Therapists rest single fingers of an air-driven glove with a quarter-turn stopcock. Design its turning member, handle included. Heights are from the centre of the air way, along the turning axis.

- The silicone seal reaches from -3.5 to +3.5 mm. Its bore is 4.2 mm at the air way, widens upward by 0.5 degrees a side, and flares to 5.2 mm over the last 1.3 mm at each end. Its wall should be squeezed by 0.2 mm. It must not creep upward, but needs 0.9 mm of height to swell.
- Above it the body has a bore of 6.75 mm up to its rim at 7 mm. Below it is a 4.8 mm hole, ending at -5.5 mm.
- The rim is 9 mm across and has two opposite cut-outs, each 120 degrees wide and 2.6 mm deep, for end stops. Seen from above, they start square to the air way and run anticlockwise.
- The air way is 2 mm wide.
- The handle must show at a glance whether air flows, and suit weak light and gloved fingers.
- It must not come out in use. 100,000 a year.

The stem is 4.6 mm at the air way with the seal's taper, which gives the 0.2 mm squeeze. Acetal slides dry on silicone and holds its size. The part is injection moulded, with the parting line up at the handle's underside, so no flash line crosses the sealing face. The clip's groove and the cross hole are undercuts in that mould: two slides that close round the stem below the seal form the groove, and a side pin forms the hole.

Above the seal a 5.8 mm shoulder keeps it down, and the free ring round that shoulder is its room to swell. A 6.5 mm journal then guides the plug in the body's bore. Below the body a groove of 3.2 mm takes a standard E-clip.

Two lugs of 30 degrees run in the 120 degree cut-outs, which leaves the 90 degree turn. The handle is 24 mm long and 3.6 mm thick and lies in line with the 2 mm cross hole: along the tube is open, across it is shut. The 10 mm hub is cored out to 4.4 mm, so it has no thick lump to sink.

CAD program (CadQuery, mm):

```python
"""Stopcock plug."""

from math import radians, tan
import cadquery as cq

AIR_D = 2
BARREL_D = 9
BARREL_DOWN = 5.5
BARREL_UP = 7
PLUG_D = 4.6
PLUG_TAPER = 0.5
JOURNAL_D = 6.5
END_PLAY = 0.2
LINER_L = 7
KEEPER_D = 5.8
LINER_SWELL = 0.9
HUB_D, HUB_TOP, HUB_HOLE, HUB_FLOOR, WING_L, WING_T, WING_H, WING_BLEND = 10, 12.5, 4.4, 5.5, 24, 3.6, 3.6, 3
STOP_H = 2.6
STOP_ARC = 30
E_GROOVE = 3.2
E_T = 0.6
E_HEAD = 1.1
E_TOP = -BARREL_DOWN - END_PLAY


def plug_radius(z):
    return PLUG_D / 2 + z * tan(radians(PLUG_TAPER))


def sectors(angle, low, high):
    """Two opposite wedges about z between two heights, the first from +x round toward +y."""
    wedge = (
        cq.Workplane("XZ")
        .moveTo(1, low)
        .rect(BARREL_D / 2 - 0.1 - 1, high - low, centered=False)
        .revolve(angle, (0, 0, 0), (0, 1, 0))
    )
    return wedge.union(wedge.rotate((0, 0, 0), (0, 0, 1), 180))


groove, step, hub, wing = E_TOP - E_T, LINER_L / 2 + LINER_SWELL, BARREL_UP + END_PLAY, HUB_TOP - WING_H
end, stem = groove - E_HEAD, lambda z: (plug_radius(z), z)

plug = (
    cq.Workplane("XZ")
    .polyline([
        (0, end), (plug_radius(end) - 0.4, end), stem(end + 0.4), stem(groove),
        (E_GROOVE / 2, groove), (E_GROOVE / 2, E_TOP + 0.1), stem(E_TOP + 0.1),
        stem(LINER_L / 2 + END_PLAY), (KEEPER_D / 2, LINER_L / 2 + END_PLAY), (KEEPER_D / 2, step),
        (JOURNAL_D / 2 - 0.03, step), (JOURNAL_D / 2, hub),
        (HUB_D / 2 - 0.2, hub), (HUB_D / 2 - 0.1, wing), (0, wing),
    ])
    .close()
    .revolve(360, (0, 0, 0), (0, 1, 0))
)

handle = (
    cq.Workplane("XY", origin=(0, 0, wing))
    .circle(HUB_D / 2)
    .extrude(WING_H)
    .union(cq.Workplane("XY", origin=(0, 0, wing)).slot2D(WING_L, WING_T, 90).extrude(WING_H))
    .edges("|Z")
    .filter(lambda e: abs(e.Center().x) < WING_T and abs(e.Center().y) < HUB_D / 2)
    .fillet(WING_BLEND)
    .faces(">Z")
    .edges()
    .fillet(0.8)
)

hub_hole = (
    cq.Workplane("XZ")
    .polyline([(0, HUB_FLOOR), (HUB_HOLE / 2 - 0.2, HUB_FLOOR), (HUB_HOLE / 2, HUB_TOP), (0, HUB_TOP)])
    .close()
    .revolve(360, (0, 0, 0), (0, 1, 0))
)
air = cq.Workplane("XZ").circle(AIR_D / 2).extrude(PLUG_D, both=True)

result = (
    plug.union(handle)
    .union(sectors(STOP_ARC, hub - STOP_H, hub + 0.1))
    .cut(hub_hole)
    .cut(air)
)
```
